Eight of these carry the crosses of an ATV drive shaft in their yokes. Distances are from the joint's centre, outward along the trunnion.

- Yoke ear: 20 mm H6 bore, from 17 to 26 mm. The cup must not turn or creep in it, and must not stand proud.
- Trunnion: 11.56 mm across, end face at 22.16 mm, with a 4.5 mm grease well in its middle. Its thrust comes outward, and 0.04 mm of end play is wanted.
- Between them run 21 loose needles, 2 x 7.8 mm.
- Spring clip: 18.5 mm inside, 1.1 to 1.3 mm thick (1.2 nominal). It bears on the ear's inner face at 17 mm and stops the cup from moving out.
- Rubber seal: skirt 17.5 mm inside and 1.9 mm long, with a bead of 16.9 mm. It should grip 0.4 mm a side, with its seat starting at 12.7 mm.
- 8.8 kN, reversing, while rocking up to 28 degrees either way.
- Grease from the well has to reach the needles.
- 160,000 a year.

At 160,000 a year a cup is best cold-extruded. It is 16MnCr5, turned, case-hardened, and ground inside and out.

The outside is 20.03 mm js5, so it sits 0.0125 to 0.0345 mm tight in the H6 bore. The race is 15.6 mm: trunnion, two needles and 0.04 mm of play. The cup is 13 mm long, from 12.7 to 25.7 mm, so it stays 0.3 mm below the ear's face. Its floor is 3.5 mm thick, 3.1 in the dimpled middle and 2.7 under the channels there, and begins at 22.2 mm, which leaves the end play.

The clip's groove starts at 15.8 mm, so a 1.2 mm clip reaches the ear's face. It is 1.4 mm wide, to take the thickest clip, and 18.58 mm across, for a light grip.

The nose is 18.3 mm across with a 17.7 mm groove, 0.4 mm a side over the seal's skirt and bead. Two crossed channels in the floor, 13 mm long, lead grease from the well past the trunnion's edge. A small undercut lets the grinding wheel run out.

The model, in CadQuery:

```python
"""Bearing cup. Its mouth lies at z = 0, 12.7 mm from the joint's centre, and Z points outward along the trunnion."""

import cadquery as cq

UPRIGHT = (True, True, False)
EAR_IN = 17
EAR_OUT = 26
EAR_BORE = 20
CUP_SUNK, CUP_EDGE, DIMPLE_D, DIMPLE_DEEP = 0.3, 0.4, 10, 0.4
CUP_TIGHT = 0.03  # a cup ground to IT5 in an H6 bore
CUP_L, CUP_FLOOR, CUP_BORE = 13, 3.5, 15.6
CHANNEL_L, CHANNEL_W, CHANNEL_DEEP = 13, 1.2, 0.4  # two cross the floor, and lead grease from the well over the thrust face to the needles
UNDERCUT, UNDERCUT_W = 0.1, 0.8  # the race runs out before the floor
NOSE_D, NOSE_L, NOSE_GROOVE_D, NOSE_GROOVE_W = 18.3, 0.9, 17.7, 1  # the seal snaps over the cup's nose
CUP_AT = EAR_OUT - CUP_SUNK - CUP_L  # its mouth, from the centre of the cross
CLIP_GRADES = (1.1, 1.15, 1.2, 1.25, 1.3)  # ground thicknesses, picked by gauge for an end play of 0.03 to 0.08
CLIP_T = CLIP_GRADES[2]
CLIP_ID = 18.5
GROOVE_AT, GROOVE_W, GROOVE_D = EAR_IN - CLIP_T - CUP_AT, max(CLIP_GRADES) + 0.1, CLIP_ID + 0.08  # the clip grips its root

r, race, floor, seat = (EAR_BORE + CUP_TIGHT) / 2, CUP_BORE / 2, CUP_L - CUP_FLOOR, NOSE_L + NOSE_GROOVE_W

wall = [
    (race, 0),
    (NOSE_D / 2 - CUP_EDGE, 0),
    (NOSE_D / 2, CUP_EDGE),
    (NOSE_D / 2, NOSE_L),
    (NOSE_GROOVE_D / 2, NOSE_L),
    (NOSE_GROOVE_D / 2, seat),
    (r - CUP_EDGE, seat),
    (r, seat + CUP_EDGE),
    (r, GROOVE_AT),
    (GROOVE_D / 2, GROOVE_AT),
    (GROOVE_D / 2, GROOVE_AT + GROOVE_W),
    (r, GROOVE_AT + GROOVE_W),
    (r, CUP_L),
    (DIMPLE_D / 2, CUP_L),
    (DIMPLE_D / 2 - DIMPLE_DEEP, CUP_L - DIMPLE_DEEP),
    (0, CUP_L - DIMPLE_DEEP),
    (0, floor),
    (race + UNDERCUT, floor),
    (race + UNDERCUT, floor - UNDERCUT_W + 3 * UNDERCUT),
    (race, floor - UNDERCUT_W),
]
cup = (
    cq.Workplane("XZ")
    .polyline(wall)
    .close()
    .revolve(360, (0, 0, 0), (0, 1, 0))
    .faces(">Z")
    .edges(cq.selectors.RadiusNthSelector(-1))
    .fillet(CUP_EDGE)
)

channel = cq.Workplane("XY", origin=(0, 0, floor)).box(CHANNEL_L, CHANNEL_W, CHANNEL_DEEP, centered=UPRIGHT)
cup = cup.cut(channel).cut(channel.rotate((0, 0, 0), (0, 0, 1), 90))

result = cup
```
